- Joins guide block, ball nut and table in a 74 mm wide slide, and lifts the seal strip over itself.
- Datum: carriage middle, centre plane, rail underside.
- Guide block: top at 15; M3 threads at (±23.5, ±24); a pin hole at (−17, −20.5) and a slot at (17, 20.5).
- Screw: 8 mm, axis at 26. Nut: 18 mm body, 23 mm long; 4 mm flange, seated at x = −20; M3 ears at ±12.5. It must find its own centre before tightening.
- Covers: lips from 34.4 to 37 high leave a 34 mm slot.
- Table: a 40.06 × 70.06 pocket with its roof at 42.6; M3 screws at (±16, ±32).
- Strip: 38 mm wide, over two 6 mm rollers at x = ±10, axis 40.6, on 3 × 45 axles.
- Bumpers: 7 mm, at ±14, height 18.2; their faces stand 313 mm apart. The stroke is 250 mm, with 0.5 mm to spare at each end.
- Loads: 72 N down, 11 N m roll, 134 N thrust, 550 N on the bumpers.
- 10 a year.

The carriage must pass through a 34 mm slot and widen again above it. One piece milled from 6061-T6 does this: a foot on the guide, a 33 mm neck with 0.5 mm play a side, and a deck 70 × 40 × 5 mm that fits the table's pocket.

The foot is 62 mm long, so its ends meet the bumpers and its screws lie clear of the deck for the driver. Two dowels square it to the guide block. The nut's bore is 18.4 mm, which lets the nut float 0.2 mm each way until it is tightened.

Nests for the rollers cut the deck away on both sides of the middle. Each outer part of the deck hangs on a bridge 13 mm wide. Roll and weight put about 234 N on one side, 11 mm out from the neck: 234 × 11.25 / 54 = 49 MPa. This is the weakest section. Pitch and acceleration add to the stress, but 6061-T6 yields only at about 270 MPa.

CAD program (build123d, mm):

```python
"""Wide carriage."""

from collections import namedtuple
from build123d import *

PITCH = {2.5: 0.45, 3: 0.5, 4: 0.7, 5: 0.8, 6: 1, 8: 1.25}
TAP_DRILL = {2.5: 2.05, 3: 2.5, 4: 3.3, 5: 4.2, 6: 5, 8: 6.8}
CLEARANCE = {2.5: 2.9, 3: 3.4, 4: 4.5}
COUNTERBORE = {2.5: 5, 3: 6, 4: 7.5}
DOWEL = 3
DOWEL_SEAT = 4.5
DOWEL_GRIP = 0.02
LEAD_IN, EDGE = 0.3, 0.5
DRILL_POINT = 0.18  # length of a 140 degree point, over the drill's diameter
Size = namedtuple("Size", "name width table shift strip axle")  # shift: the table lies so far off the carriage's foot, toward the far end; axle: a length of ISO 2338
WIDE = Size("Wide", 74, 76, 0, 38, 45)
ROOF = 37
AXIS = 26
GUIDE_Z = (5, 15)
GUIDE_HOLE_X, HOLE_INSET = 23.5, 13  # HOLE_INSET: from the slide's side to the guide block's screws
GUIDE_PIN_X, GUIDE_PIN_INSET = 17, 16.5  # two dowels, corner to corner, square the carriage to the block
LIP_W = 20
ROLLER_D = 6
AXLE = 3
AXLE_SLOT = 3.1
LIFT_X = 10
LIFT_PLAY = 0.6  # a lifting roller runs clear of the covers and their magnets
LIFT_Z = ROOF + LIFT_PLAY + ROLLER_D / 2
CARRIAGE_L, CARRIAGE_INSET, SHOULDER, NECK_PLAY = 40, 9, 33.9, 0.5
FOOT_L, FOOT_TOP, FOOT_SINK = 62, 21.3, 2.5  # the foot's ends meet the bumpers
DECK_Z, DECK_INSET, DECK_R = (37.6, 42.6), 2, 3.5
NEST_X, NEST_Z, CHANNEL_PLAY, AXLE_REACH = 6.5, 36.5, 1.5, 1.6  # the lifting rollers' nests; AXLE_REACH: slot beyond the axle's end
NUT_EAR = 12.5
NUT_BORE_L = 24
CARRIAGE_WAY = 9
NUT_BORE = 18.4  # the nut finds its place on the screw before its flange is tightened
NOTCH_X = 16
NOTCH_INSET = 5
MILL_R = 2


def four(x, y):
    return [(a, b) for a in (-x, x) for b in (-y, y)]


def guide_holes(size):
    return four(GUIDE_HOLE_X, size.width / 2 - HOLE_INSET)


def guide_pins(size):
    return [(side * GUIDE_PIN_X, side * (size.width / 2 - GUIDE_PIN_INSET)) for side in (-1, 1)]


def notch_holes(size):
    return four(NOTCH_X, size.width / 2 - NOTCH_INSET)


def on(side, level, spots):
    """Places on the face that looks to that side; a spot gives the other two coordinates, in the order x, y, z."""
    k = "XYZ".index(side[1])
    normal = [(1 if side[0] == "+" else -1) * (i == k) for i in range(3)]
    return [Plane(origin=(*spot[:k], level, *spot[k:]), z_dir=normal).location for spot in spots]


def block(x, y, z, mode=Mode.ADD, r=0, along=Axis.Z):
    """A box between three pairs of limits, its edges along one axis rounded."""
    with BuildPart(mode=Mode.PRIVATE) as box:
        with Locations((sum(x) / 2, sum(y) / 2, sum(z) / 2)):
            Box(abs(x[1] - x[0]), abs(y[1] - y[0]), abs(z[1] - z[0]))
        if r:
            fillet(box.edges().filter_by(along), r)
    add(box.part, mode=mode)


def span(width, middle=0):
    return (middle - width / 2, middle + width / 2)


def spun(outline):
    """The solid that an outline of (radius, z) sweeps about z."""
    with BuildPart(mode=Mode.PRIVATE) as solid:
        with BuildSketch(Plane.XZ):
            Polygon(*outline, align=None)
        revolve(axis=Axis.Z)
    return solid.part


HoleRow = namedtuple("HoleRow", "kind places d depth through sink sink_depth")
HOLE_TABLE = []  # the holes of the pieces built so far, as a drawing lists them


def holes(kind, places, d, depth, through=False, sink=0, sink_depth=0):
    """Holes into a face. kind: drill, tap, ream, bore (flat floor), counterbore or countersink."""
    r = d / 2
    mouth = {"drill": [(r, 0)], "counterbore": [(sink / 2, 0), (sink / 2, -sink_depth), (r, -sink_depth)], "countersink": [(sink / 2, 0), (r, r - sink / 2)]}
    outline = [(0, 0), *mouth.get(kind, [(r + LEAD_IN, 0), (r, -LEAD_IN)]), (r, -depth)]
    if kind == "tap" and not through:
        run_on = depth + 1.6 * PITCH[d]
        outline += [(TAP_DRILL[d] / 2, -depth), (TAP_DRILL[d] / 2, -run_on), (0, -run_on - DRILL_POINT * TAP_DRILL[d])]
    elif kind == "ream" and not through:
        outline += [(r - 0.1, -depth), (r - 0.1, -depth - 0.6), (0, -depth - 0.6 - DRILL_POINT * (d - 0.2))]
    else:
        outline.append((0, -depth))
    cutter = spun(outline)
    with Locations(*places):
        add(cutter, mode=Mode.SUBTRACT)
    HOLE_TABLE.append(HoleRow(kind, places, d, depth, through, sink, sink_depth))


def screw_holes(places, size, thickness, sink_depth):
    holes("counterbore", places, CLEARANCE[size], thickness, True, COUNTERBORE[size], sink_depth)


def dowel_seats(places, d=DOWEL, depth=DOWEL_SEAT):
    holes("ream", places, round(d - DOWEL_GRIP, 2), depth)


def neck_width(size):
    return size.width - 2 * LIP_W - 2 * NECK_PLAY


def cut_axle_slots(size, x, z):
    for side in (-1, 1):
        block(span(AXLE_SLOT, side * x), span(size.axle + 2 * AXLE_REACH), z, Mode.SUBTRACT, AXLE / 2)


size = WIDE

length, foot, width, seat = span(CARRIAGE_L), span(FOOT_L, size.shift), span(size.width - 2 * CARRIAGE_INSET), GUIDE_Z[1]
with BuildPart() as part:
    block(length, span(size.width - 2 * DECK_INSET), DECK_Z, r=DECK_R)
    chamfer(part.edges().group_by(Axis.Z)[-1], EDGE)  # leads into the table
    block(length, span(neck_width(size)), (SHOULDER, DECK_Z[0]))
    block(length, width, (FOOT_TOP, SHOULDER))
    block(foot, width, (seat, FOOT_TOP))
    for side in (-1, 1):
        block((side * NEST_X, side * CARRIAGE_L), span(size.strip + 2 * CHANNEL_PLAY), (NEST_Z, DECK_Z[1]), Mode.SUBTRACT, MILL_R)
    cut_axle_slots(size, LIFT_X, (LIFT_Z - AXLE / 2, DECK_Z[1]))
    screw_holes(on("+Z", FOOT_TOP, guide_holes(size)), 3, FOOT_TOP - seat, FOOT_SINK)
    dowel_seats(on("-Z", seat, guide_pins(size)))
    holes("tap", on("+Z", DECK_Z[1], notch_holes(size)), 3, DECK_Z[1] - DECK_Z[0], True)
    holes("drill", on("-X", length[0], [(0, AXIS)]), CARRIAGE_WAY, CARRIAGE_L, True)
    holes("bore", on("-X", foot[0], [(0, AXIS)]), NUT_BORE, length[0] - foot[0] + NUT_BORE_L)
    holes("tap", on("-X", length[0], [(-NUT_EAR, AXIS), (NUT_EAR, AXIS)]), 3, 7)

result = part.part
```
